In a servo's gear train, this wheel takes the drive from a fast pinion and hands it to a slow one on its own axis. Heights are from the top face of the output gear below it.

- Driven by a pinion of 10 teeth, module 0.4, shift +0.5, at 9.0 mm centres, with teeth from z = -1.1 to 2.3; ratio 3.5.
- Turns as one with a hardened steel pinion of 11 teeth, module 0.5, shift +0.5. That pinion's end is turned to 6.2 mm across and fills z = 0.3 to 2.3; it is left soft.
- Fixed thrust face at z = 2.5.
- The output shaft, 6.4 mm across, passes at 10.5 mm from the axis.
- Carries 0.75 N·m at stall, for seconds.
- Greased, -10 to +60 °C.
- 10,000 a year.

A ratio of 3.5 on 10 teeth means 35 teeth. With a shift of -0.5 to match the pinion, the tips come to 14.4 mm across. That passes the output shaft with 10.5 - 3.2 - 7.2 = 0.1 mm, so the wheel can't be larger.

The teeth carry 0.75 / 0.007 = 107 N over 2 mm of width. Flank pressure is then near 2,000 MPa, which only hardened steel stands, and only for short spells. The wheel is 16MnCr5, turned, broached, hobbed and case-hardened, with its upper face ground.

The torque passes through a toothed hole that copies the pinion's end, 0.03 mm tight on tips and flanks. Eleven teeth share the load, where a plain press fit would rely on friction alone. The hole's 4.9 mm pilot clears the pinion's roots. More than 3 mm of steel remains between the hole and the wheel's own teeth. At 2 mm thick, the wheel runs 0.3 mm above the output gear.

CAD program (CadQuery, mm):

```python
"""Third wheel. Its underside is at z = 0 here, which is z = 0.3 in the brief."""

import math
import cadquery as cq

PRESSURE_ANGLE, BACKLASH = 20, 0.01  # the pinions' teeth are this much thin
WHEEL_BACKLASH = 0.02  # this wheel's teeth are this much thin, to take up scatter in the centre distance
THIRD_WHEEL = (0.4, 35, -0.5, 14.4)
THIRD_PINION = (0.5, 11, 0.5, 6.86)
THIRD_STUB_D = 6.2
STUB_PRESS = 0.03
THIRD_PILOT_D = 4.9
THIRD_WHEEL_T = 2


def polar(r, angle):
    return r * math.cos(angle), r * math.sin(angle)


def gear_outline(gear, thin=BACKLASH, root_d=None):
    """Involute teeth, the first on +x."""
    module, teeth, shift, tip_d = gear
    angle, pitch_r = math.radians(PRESSURE_ANGLE), module * teeth / 2
    base_r, tip_r = pitch_r * math.cos(angle), tip_d / 2
    root_r = root_d / 2 if root_d else pitch_r - module * (1.25 - shift)
    foot_r, step = max(base_r, root_r), math.tau / teeth

    def half(r):
        roll = math.acos(min(1, base_r / r))
        return (module * (math.pi / 2 + 2 * shift * math.tan(angle)) - thin) / (2 * pitch_r) + math.tan(angle) - angle - math.tan(roll) + roll

    mid_r = (2 * foot_r + tip_r) / 3 + (tip_r - foot_r) / 10
    foot, mid, tip = half(foot_r), half(mid_r), half(tip_r)
    outline = cq.Workplane("XY").moveTo(*polar(root_r, -foot))
    for k in range(teeth):
        turn = k * step
        if root_r < foot_r:
            outline = outline.lineTo(*polar(foot_r, turn - foot))
        outline = (
            outline.threePointArc(polar(mid_r, turn - mid), polar(tip_r, turn - tip))
            .threePointArc(polar(tip_r, turn), polar(tip_r, turn + tip))
            .threePointArc(polar(mid_r, turn + mid), polar(foot_r, turn + foot))
        )
        if root_r < foot_r:
            outline = outline.lineTo(*polar(root_r, turn + foot))
        outline = outline.threePointArc(polar(root_r, turn + step / 2), polar(root_r, turn + step - foot))
    return outline.close()


def stub_hole(pinion, stub_d, pilot_d):
    """The toothed hole of a wheel, tight on the tips and flanks of its pinion's stub."""
    return gear_outline((*pinion[:3], stub_d - STUB_PRESS), BACKLASH + STUB_PRESS, pilot_d)


wheel = gear_outline(THIRD_WHEEL, WHEEL_BACKLASH).extrude(THIRD_WHEEL_T)
wheel = wheel.cut(stub_hole(THIRD_PINION, THIRD_STUB_D, THIRD_PILOT_D).extrude(THIRD_WHEEL_T))

result = wheel
```
